When a floating welding gun is locked, an air piston presses its tail onto a rubber-like buffer, and this part holds the buffer. It spans two parallel steel side plates of a welded bracket, 185 mm apart face to face. The buffer is 40 mm across and sits midway between them. It has an M10 stud 30 mm long, which takes a 2 mm washer and a nut on the far side. The piston presses with 2.5 kN, or 3.1 kN when the air line peaks at 6.9 bar, many times an hour. The bracket works amid weld spatter and water. Production is 300 a year.

This is a short beam with its load in the middle. I make it a plain bar of S235, 44 mm wide, 185 mm long and 19.05 mm thick, laser-cut, welded to both side plates and painted with them.

The 44 mm width backs the whole 40 mm buffer. One hole of 10.5 mm in the middle, drilled in a jig, passes the stud.

The hole is also the weakest section. Taking the ends as free to turn, 3,130 N × 185 / 4 = 145 N m acts on (44 − 10.5) × 19.05² / 6 = 2,026 mm³, which gives 71 MPa. A 12.7 mm plate would see about 160 MPa, too much for a welded piece loaded this often. The thickness still leaves 9 mm of the stud for the nut, behind its washer.

CAD program (build123d, mm):

```python
"""Stop plate."""

from collections import namedtuple
from functools import cache
from math import radians, tan
from build123d import *

Drilled = namedtuple("Drilled", "at along d depth thread sink ream", defaults=(None, 0, 0))
DOWN = (0, 0, -1)
DRILL_POINT, REAM_SHORT = 0.5 / tan(radians(59)), 0.5
T_THICK = 19.05
INSIDE_HALF = 92.5
STOP_WIDTH = 44
STOP_HOLES = [Drilled((0, 0, T_THICK), DOWN, 10.5, T_THICK + 2)]


@cache
def hole_shape(d, depth, thread, sink, ream):
    wide, deep = (thread[0], thread[2]) if thread else (ream, depth - REAM_SHORT) if ream else (d, depth)
    mouth = [(sink / 2, -1), (sink / 2, 0), (wide / 2, (sink - wide) / 2)] if sink else [(wide / 2, -1)]
    with BuildPart() as hole:
        with BuildSketch(Plane.XZ):
            Polygon((0, -1), *mouth, *([(wide / 2, deep), (d / 2, deep)] if wide > d else []), (d / 2, depth), (0, depth + d * DRILL_POINT), align=None)
        revolve(axis=Axis.Z)
    return hole.part


def drill(holes):
    """Drills, reams and taps the piece that is being built."""
    add([Plane(h.at, z_dir=h.along).location * hole_shape(*h[2:]) for h in holes], mode=Mode.SUBTRACT)


with BuildPart() as plate:
    with BuildSketch():
        Rectangle(STOP_WIDTH, 2 * INSIDE_HALF)
    extrude(amount=T_THICK)
    drill(STOP_HOLES)

result = plate.part
```
